Each front caster of a robotic mower turns and slides on an upright steel stem. Design the bearing that guides the stem in the mower's floor. Heights are from the floor's flat underside.

1. The stem is ground rod, 9.525 mm across. It turns endlessly and drops 10 mm when the mower is lifted.
2. The floor has a blind socket, 21.0 mm wide at its mouth and 20.6 mm at 20 mm up. Two pilot holes for 3.5 mm screws lie 20 mm from the axis, opposite each other.
3. The mower's weight comes down onto a steel washer, 20 mm across and 2 mm thick, whose top is 2 mm below the underside.
4. A holder on the stem, 15 mm across, has its foot at +33 mm with the stem up. It must land on your part after the 10 mm drop.
5. The roller's axle is 68 mm below the underside and trails by 30 mm. It takes 100 N upward and 100 N backward together.
6. Keep within 10 mm below the underside. Wet grass and grit are usual, and nobody greases it.

Yearly need: 60,000.

Turning, sliding and no grease point to acetal, injection moulded, with the bore reamed to 9.7 mm for 0.175 mm of clearance.

The bore is 25 mm long. About its middle the two roller loads make 100 × 78.5 + 100 × 30 = 10.9 N m. Taken as a couple 17 mm apart, that is some 640 N toward each end, and the pressure on the acetal peaks near 11 MPa.

A 4.5 mm flange, 52 × 26 mm, lies against the floor and takes the two screws. A cup 2.5 mm deep and 20.8 mm wide in its underside keeps the washer centred and shields its edge from grass.

The sleeve is only about 15 mm across, so that its wall stays thin and shrinks evenly. Six ribs fill the rest of the socket to within about 0.25 mm and steady the sleeve under side load. Its top ends at +23 mm, where the holder lands after the drop.

The part in CadQuery (millimetres):

```python
"""Caster bush, about the stem's axis; z runs up from the lawn, and the floor's underside lies at FLOOR_Z."""

import math
import cadquery as cq

MID_CLEAR = 4.2
FLOOR_Z = 112
TOWER_D = 21
BUSH_TOP = 135
BUSH_BORE = 9.7
BUSH_SCREW_R = 20
BUSH_FLANGE = FLOOR_Z - 4.5
THRUST_FACE = FLOOR_Z - 2
THRUST_WASHER = (10.5, 20, 2)


def slope(degrees):
    return math.tan(math.radians(degrees))


def boss(d, z0, z1, draft=0.5):
    """A round post, d across at its tip z1 and wider toward its root z0."""
    root = d / 2 + (z1 - z0) * slope(draft)
    return cq.Workplane("XY", origin=(0, 0, z0)).circle(root).extrude(z1 - z0, taper=draft)


def ribs(r0, r1, thickness, z0, z1, count, draft=0.5):
    """Radial ribs from r0 to r1, of that thickness at their free edge z1."""
    spread = 2 * (z1 - z0) * slope(draft)
    return (
        cq.Workplane("XY", origin=(0, 0, z0))
        .polarArray((r0 + r1) / 2, 0, 360, count)
        .rect(r1 - r0 + spread, thickness + spread)
        .extrude(z1 - z0, taper=draft)
    )


def turned(profile):
    """A profile of (radius, z) revolved about Z."""
    return cq.Workplane("XZ").polyline(profile).close().revolve(360, (0, 0, 0), (0, 1, 0))


run, cup = BUSH_BORE / 2, THRUST_WASHER[1] / 2 + 0.4

flange = cq.Sketch().rect(2 * BUSH_SCREW_R + 12, 26).vertices().fillet(10).reset()
screws = (
    cq.Workplane("XY", origin=(0, 0, BUSH_FLANGE))
    .pushPoints([(BUSH_SCREW_R, 0), (-BUSH_SCREW_R, 0)])
    .circle(MID_CLEAR / 2)
    .extrude(FLOOR_Z - BUSH_FLANGE)
)

bush = (
    cq.Workplane("XY", origin=(0, 0, BUSH_FLANGE))
    .placeSketch(flange)
    .extrude(FLOOR_Z - BUSH_FLANGE, taper=2)
    .union(boss(15, FLOOR_Z, BUSH_TOP))
    .union(ribs(7, TOWER_D / 2 - 0.45, 1.8, FLOOR_Z, BUSH_TOP - 3, 6))
    .cut(turned([
        (0, BUSH_FLANGE),
        (cup + 0.2, BUSH_FLANGE),
        (cup, THRUST_FACE),
        (run + 0.6, THRUST_FACE),
        (run, THRUST_FACE + 0.6),
        (run, BUSH_TOP),
        (0, BUSH_TOP),
    ]))
    .cut(screws)
)

result = bush
```
